Under the hull of a small camera drone, a cover has to hold a downward-looking camera and close the opening above it; 200,000 are needed a year. Measure from the camera's axis where it meets the hull's flat underside, with y toward the tail. The hull has a 13 x 13 mm window centred there and two 1.1 mm pilot holes, 5 mm deep, at x = ±10, y = 2, for 1.4 x 5 mm tapping screws with heads 2.7 mm across. The camera's base is 8 x 8 x 2.5 mm, its lens barrel points down, 5.2 mm across and 2.7 mm long, and its lead leaves upward through the window. The cover may hang 6 mm below the hull and be 32 mm wide, and the lens must not touch the floor if the drone lands on something uneven.

The lens needs guarding and the camera a firm seat, so the cover is a shallow tray, 29 x 39 mm and 4 mm deep, injection moulded in ABS with 1.1 mm walls. Its sides lean 15 degrees and its lower edge is rounded.

A square pocket, 8.15 mm inside, takes the camera's base with 0.15 mm of play, and glue holds it there. The seat lies 3.1 mm above the outer face, so the 2.7 mm barrel ends 0.4 mm inside its hole. The pocket's 10.6 mm block stands up through the hull's window with 1.2 mm free on each side, which keeps the depth below the hull small. Solid plastic under the seat would be 3.1 mm thick, nearly three times the walls, so it would sink and slow the moulding. The block is therefore cored from above, since a recess from below would bare the lens to stones. The pocket goes 2 mm deeper than the seat, down to the tray's floor, and a rib in the middle of each side, 2 mm high, 1 mm long and 0.7 mm thick, carries the camera's base at the same height. That leaves 1.1 mm in the floor and 1.2 mm in the sides, and the barrel still ends 0.4 mm inside its hole.

Two columns reach up to the hull beside the pocket, so the screws clamp solid plastic and don't bend the tray. Their heads sit in wells, above the outer face. Five slots, 16 x 1.3 mm, open the floor behind the camera.

The model, in FreeCAD:

```python
"""Belly cover, drawn where it sits in the drone: the brief's datum is at x = 0, y = -47, z = 13.9, and z points up."""

import math
import FreeCAD as App
import Part
from FreeCAD import Vector

THIN = 1.1                                  # the tray's walls and floor, and the plastic under the screw heads
DRAFT = 1
FINE_DRAFT = 0.6                            # the camera's pocket, inside and out
THIN_R = THIN / 2
SMALL_CLEAR = 1.6
SMALL_WELL = 3.1
HULL_UNDER = 13.9
BELLY_Y, BELLY_W, BELLY_UNDER, BELLY_SCREW = (-55, -16), 29, 9.9, (10, -45)
FLOW_Y = -47
BELLY_VENTS, BELLY_VENT_PITCH, BELLY_VENT_Y = 5, 3, -33
LENS_D = 5.2
MODULE_W = 8


def slope(degrees):
    return math.tan(math.radians(degrees))


def both(x, *rest):
    """A place on the left and its twin on the right."""
    return [(x, *rest), (-x, *rest)]


def rectangle(x0, x1, y0, y1, z, radius=0):
    """The outline of a rectangle at height z, with round corners if there is a radius."""
    if not radius:
        return Part.makePolygon([Vector(x0, y0, z), Vector(x1, y0, z), Vector(x1, y1, z), Vector(x0, y1, z), Vector(x0, y0, z)])
    r, up = radius, Vector(0, 0, 1)
    return Part.Wire([
        Part.makeLine(Vector(x0 + r, y0, z), Vector(x1 - r, y0, z)),
        Part.makeCircle(r, Vector(x1 - r, y0 + r, z), up, 270, 360),
        Part.makeLine(Vector(x1, y0 + r, z), Vector(x1, y1 - r, z)),
        Part.makeCircle(r, Vector(x1 - r, y1 - r, z), up, 0, 90),
        Part.makeLine(Vector(x1 - r, y1, z), Vector(x0 + r, y1, z)),
        Part.makeCircle(r, Vector(x0 + r, y1 - r, z), up, 90, 180),
        Part.makeLine(Vector(x0, y1 - r, z), Vector(x0, y0 + r, z)),
        Part.makeCircle(r, Vector(x0 + r, y0 + r, z), up, 180, 270),
    ])


def wall(x0, x1, y0, y1, radius, z0, z1, draft=DRAFT):
    """A rectangle extruded from z0 to z1, drawn in by the draft on the way."""
    by = abs(z1 - z0) * slope(draft)
    near = rectangle(x0, x1, y0, y1, z0, radius)
    far = rectangle(x0 + by, x1 - by, y0 + by, y1 - by, z1, radius - by if radius else 0)
    return Part.makeLoft([near, far], True, True)


def centred(width, radius, z0, z1, draft=DRAFT):
    """A square wall around the flow camera's axis."""
    return wall(-width / 2, width / 2, FLOW_Y - width / 2, FLOW_Y + width / 2, radius, z0, z1, draft)


def stadium(width, height, z0, z1):
    r = height / 2
    x = width / 2 - r
    outline = Part.Wire([
        Part.makeLine(Vector(-x, -r, z0), Vector(x, -r, z0)),
        Part.makeCircle(r, Vector(x, 0, z0), Vector(0, 0, 1), -90, 90),
        Part.makeLine(Vector(x, r, z0), Vector(-x, r, z0)),
        Part.makeCircle(r, Vector(-x, 0, z0), Vector(0, 0, 1), 90, 270),
    ])
    return Part.Face(outline).extrude(Vector(0, 0, z1 - z0))


def post(places, d, z0, z1, draft=DRAFT):
    """Round posts, d across at z0 and drawn in by the draft toward z1."""
    height = abs(z1 - z0)
    far = d / 2 - height * slope(draft)
    way = Vector(0, 0, math.copysign(1, z1 - z0))
    if draft:
        return [Part.makeCone(d / 2, far, height, Vector(x, y, z0), way) for x, y in places]
    return [Part.makeCylinder(d / 2, height, Vector(x, y, z0), way) for x, y in places]


def level(shape, z):
    """The edges of a shape that lie at that height."""
    return [edge for edge in shape.Edges if abs(edge.CenterOfMass.z - z) < 0.001]


def belly(by, z1):
    """The belly's plan, drawn in by that much, from the hull down to z1."""
    return wall(-BELLY_W / 2 + by, BELLY_W / 2 - by, BELLY_Y[0] + by, BELLY_Y[1] - by, 5 - by, HULL_UNDER, z1, 15)


floor = BELLY_UNDER + THIN
cover = belly(0, BELLY_UNDER)
cover = cover.makeFillet(1, level(cover, BELLY_UNDER))
cover = cover.cut(belly(THIN, floor))
cover = cover.makeFillet(THIN_R, level(cover, floor))

# the flow camera's pocket stands up into the hull's window
cover = cover.fuse(centred(MODULE_W + 2.6, 1.3, floor - 0.3, HULL_UNDER + 2, FINE_DRAFT)).removeSplitter()
# it is cored down to the tray's floor, and its draft gives the camera's base 0.15 of play at the seat, on top of four ribs
cover = cover.cut(centred(MODULE_W + 0.11, 0, floor, HULL_UNDER + 2, -FINE_DRAFT)).removeSplitter()
rib = wall(MODULE_W / 2 - 0.95, MODULE_W / 2 + 0.5, -0.35, 0.35, 0, floor - 0.3, floor + 2, FINE_DRAFT)
ribs = [rib.rotated(Vector(0, 0, 0), Vector(0, 0, 1), turn).translated(Vector(0, FLOW_Y, 0)) for turn in (0, 90, 180, 270)]
cover = cover.fuse(ribs).removeSplitter()
cover = cover.cut(post([(0, FLOW_Y)], LENS_D + 0.3, BELLY_UNDER, floor + 2, -DRAFT))

cover = cover.fuse(post(both(*BELLY_SCREW), SMALL_WELL + 2, HULL_UNDER, floor - 0.3, -DRAFT)).removeSplitter()
cover = cover.cut(post(both(*BELLY_SCREW), SMALL_WELL, HULL_UNDER - THIN, BELLY_UNDER, -DRAFT))
cover = cover.cut(post(both(*BELLY_SCREW), SMALL_CLEAR, BELLY_UNDER, HULL_UNDER, 0))

vent = stadium(16, 1.3, BELLY_UNDER, floor)
cover = cover.cut([vent.translated(Vector(0, BELLY_VENT_Y + k * BELLY_VENT_PITCH, 0)) for k in range(BELLY_VENTS)])

result = cover.removeSplitter()
Part.show(result)
```
